Behind a robot's air-tank tower, one diagonal brace ties a corner post to the outer end of a cross tube, so that the tower doesn't sway sideways. Let the hole in the post be the datum. The hole in the cross tube lies 175 mm outboard and 244.5 mm lower. Both holes are 3.4 mm and run fore and aft, and a spacer brings both seats into one vertical plane. Sudden stops load the brace with about 150 N, in pull or push. A 4 mm lead is tied along it. Behind the seats 20 mm is free. A single piece is made each year.

The holes are √(175² + 244.5²) = 300.7 mm apart, and since both seats share a plane the brace can be straight, with no bent ends.

It has to push as well as pull, so a flat strip is out. A 10 × 10 × 1 mm tube of 6063 buckles at about 3.7 kN over this length, far above 150 N. That is more than it needs, but it is light, and its flat faces suit both the seats and the tied lead.

The tube is sawn square, 6 mm beyond each hole centre, 312.7 mm in all. One 3.4 mm hole goes through both walls at each end. 150 N on two 1 mm walls and a 3 mm screw is 25 MPa of bearing pressure. The end edges are broken inside and out.

The model, in FreeCAD:

```python
"""Rear stay. The origin lies in the middle of the tube, on the axis of the post's hole.
x runs down along the tube to the cross tube's hole; z runs along the holes, to the front."""

import FreeCAD as App
import Part
from FreeCAD import Vector


def both(*sizes):
    return [side * size for size in sizes for side in (-1, 1)]


SLIM = (10, 10, 1)
M3 = 3.4
EDGE_BREAK = 0.3  # filed by hand on the square ends of the tube, inside and out
FRAME_Z = 148  # the underside of the cross tube, from the floor
TOWER_X = both(295)
CROSS_Z = FRAME_Z + 7.5
REAR_STAY_TOP, REAR_STAY_FOOT = 400, 470
UP = Vector(0, 0, 1)


def tube(size, start, end, d, places):
    """A square tube along x, with a row of upright holes through it: their diameter and places."""
    width, height, wall = size
    length = end - start
    outside = Part.makeBox(length, width, height, Vector(start, -width / 2, -height / 2))
    inside = Part.makeBox(length, width - 2 * wall, height - 2 * wall,
                          Vector(start, wall - width / 2, wall - height / 2))
    piece = outside.cut(inside)
    rims = [e for e in piece.Edges
            if min(abs(e.CenterOfMass.x - start), abs(e.CenterOfMass.x - end)) < 0.001]
    piece = piece.makeChamfer(EDGE_BREAK, rims)
    holes = [Part.makeCylinder(d / 2, 40, Vector(place, 0, -20), UP) for place in places]
    return piece.cut(holes)


REAR_STAY = Vector(REAR_STAY_FOOT - TOWER_X[1], 0, CROSS_Z - REAR_STAY_TOP)


def make_rear_stay():
    return tube(SLIM, -6, REAR_STAY.Length + 6, M3, [0, REAR_STAY.Length])


result = make_rear_stay()
Part.show(result)
```
